The two driven wheels of a small robot need a common shaft inside the gearbox. Positions are from the robot's middle plane, left positive.

A loose gear with a 2.9 mm bore runs on the shaft from −6 to 10 mm, at about 2,290 rpm. The output gear sits from 10.6 to 13.6 mm and must turn with the shaft. A coupler on each side, from 13.6 mm outward, must turn with it too; each has a socket 7.4 mm deep. Gear and couplers are plastic, and their sockets will be made to suit the shaft, but no wider than 2.8 mm across.

The wheels give 6 N mm of torque at worst. Their ground load, 0.6 N each, acts 63 mm outside the bearings. Everything is pushed together by hand, and the air is dry. Plan for 200,000 a year.

One gear must run free while three plastic pieces must be keyed, so the shaft needs a round middle and shaped ends. Plain hexagon bar would make the loose gear run on six corners, and milled flats would add an operation.

I head it from 2.8 mm C10C wire. One blow at each end extrudes the wire into a hexagon 2.4 mm across flats. Its corners measure 2.77 mm, so the hexagon just fits inside the wire. The middle stays as drawn, from −13.6 to 10.6 mm, and serves as the journal. The step at 10.6 mm stops the output gear clear of the loose one.

The shaft is 42 mm long, which fills both sockets, and its ends are bevelled to find them. Bending is 0.6 x 63 = 38 N mm. Over the hexagon's 1.44 mm³ that is 26 MPa, little for this steel. Nickel plating keeps off rust.

The model, in build123d:

```python
"""Output shaft. Z = 0 is the robot's middle plane, and Z points to its left."""

from math import cos, pi, radians, sin
from build123d import *

shaft_d, shaft_af, shaft_end = 2.8, 2.4, 21  # output shaft: round under the loose gear, hexagons at both ends
output_x = (10.6, 12.8)
output_hub_x = output_x[0]  # the output gear's hub and the shaft's shoulder stand well clear of the loose gear, so that the couplers take the axle's end thrust
coupler_x = (13.6, 28.5)


def polar(r, angle):
    return (r * cos(radians(angle)), r * sin(radians(angle)))


def turned(outline, arc=360):
    """A solid of revolution about Z through the (radius, z) corners."""
    return Solid.revolve(Face(Wire.make_polygon([(r, 0, z) for r, z in outline])), arc, Axis.Z)


def hexagon(af, z0, z1):
    """A hexagon bar on the Z axis, with a corner on X."""
    return Solid.extrude(Face(Wire.make_polygon([(*polar(af / 2 / cos(pi / 6), 60 * k), z0) for k in range(6)])), (0, 0, z1 - z0))


with BuildPart() as shaft:
    add(hexagon(shaft_af, -shaft_end, shaft_end))
    with Locations((0, 0, -coupler_x[0])):
        Cylinder(shaft_d / 2, coupler_x[0] + output_hub_x, align=(Align.CENTER, Align.CENTER, Align.MIN))
    add(turned([(0, -shaft_end), (shaft_af / 2 - 0.2, -shaft_end), (shaft_d / 2 + 0.1, 0.5 - shaft_end), (shaft_d / 2 + 0.1, shaft_end - 0.5), (shaft_af / 2 - 0.2, shaft_end), (0, shaft_end)]), mode=Mode.INTERSECT)

result = shaft.part
```
